- Part of the bearing stack in a drone's rotor motor, which runs at up to 4,500 rpm.
- Two ball bearings sit on a 15.01 mm shaft. Their inner rings are 19.2 mm across at the face.
- Two gaps on the shaft need filling, each 11 mm: one between the inner rings, one from the upper ring to the rotor bell.
- The outer rings are held 11 mm apart by a fixed ring of 24.4 mm bore, which must not be touched.
- One screw clamps the whole stack with about 3 kN.
- Warm, with some damp air drawn through.
- Two per motor and four motors per aircraft: 4,000 a year.

Both gaps are 11 mm, so one ring serves in both places. It turns with the shaft, so it must press on the inner rings only. Its outside is 19 mm, just inside their 19.2 mm faces, and that leaves 2.7 mm all round to the fixed ring.

The bore is 15.2 mm. It slips over the ground shaft without scraping the seats on which the bearings are pressed.

After 0.3 mm edge breaks, each end face measures 18.4 mm outside and 15.8 mm inside, about 70 mm². The 3 kN clamp load gives 43 MPa there, well within 6061-T6.

I turn it from tube. The length is the size that matters: if it differed from the fixed ring's 11 mm, clamping would load the bearings against each other. The two end faces must also be parallel.

CAD program (FreeCAD, mm):

```python
"""Inner spacer."""

import FreeCAD as App
import Part
from FreeCAD import Vector

SHAFT_D = 15
BEARING_GAP = 11
RETAINER_D = 19


def turned(profile):
    """The round piece with the half section (radius, z), revolved about Z."""
    points = [Vector(r, 0, z) for r, z in profile]
    face = Part.Face(Part.makePolygon(points + points[:1]))
    return face.revolve(Vector(0, 0, 0), Vector(0, 0, 1), 360)


def sleeve(outside, bore, z0, z1, edge=0.3):
    """The half section of a plain ring with broken edges."""
    r, q = outside / 2, bore / 2
    return [(q + edge, z0), (r - edge, z0), (r, z0 + edge), (r, z1 - edge), (r - edge, z1), (q + edge, z1), (q, z1 - edge), (q, z0 + edge)]


INNER_SPACER = sleeve(RETAINER_D, SHAFT_D + 0.2, 0, BEARING_GAP)

spacer = turned(INNER_SPACER)

result = spacer
Part.show(result)
```
